We need the front feet for a round steel vacuum pot that stands on a workshop floor. Take the pot's vertical axis and the floor as datum. The pot's bottom is a 10 mm steel plate, 640 mm in diameter, with its underside 90 mm above the floor. The shell standing on that plate has an outside radius of 305 mm. Each foot sits radially under the plate and must touch the floor at least 330 mm from the axis, so that the pot stands wide. On an uneven floor one foot may briefly carry the whole loaded chamber, 1.3 kN. Expect damp floors, resin drips and some dragging. Two go on each pot, 600 a year.

The foot has to carry 1.3 kN from a floor contact 330 mm out to a plate 90 mm up. A flat 8 mm plate standing on edge does this without bending or tooling, so I laser cut it from S355, weld it on and powder coat it with the pot. The welded top edge runs from 190 to 312 mm radius. It passes under the shell wall, so the load goes nearly straight up into the shell instead of bending the bottom plate. Outside the weld the outline drops straight down and then slopes out to a toe at 338 mm. The sole is 88 mm long, corners included. Its corners have 4 mm radii, which leave floor contact out to 334 mm, keep the toe from digging in when the pot is dragged, and help the powder cover the corners. The long edges round both faces come sharp from the laser, and powder thins there, so they must be broken by about 0.5 mm before welding. The program doesn't draw this.

CAD program (CadQuery, mm):

```python
"""Front foot, drawn lying flat: x runs out from the pot's axis, y up from the floor, z through the plate."""

import cadquery as cq

PLATE = 8
FOOT_H = 90
TOE_R = 338
TOE_H = 16
ANKLE_R = 312
ANKLE_H = 40
SOLE_L, ROOT_R = 88, 190  # the sole's length and the inner end of the welded edge

foot = (
    cq.Workplane("XY")
    .polyline([
        (TOE_R - SOLE_L, 0),
        (TOE_R, 0),
        (TOE_R, TOE_H),
        (ANKLE_R, ANKLE_H),
        (ANKLE_R, FOOT_H),
        (ROOT_R, FOOT_H),
    ])
    .close()
    .extrude(PLATE)
    .edges("|Z")
    .edges("not >Y")
    .fillet(4)
)

result = foot
```
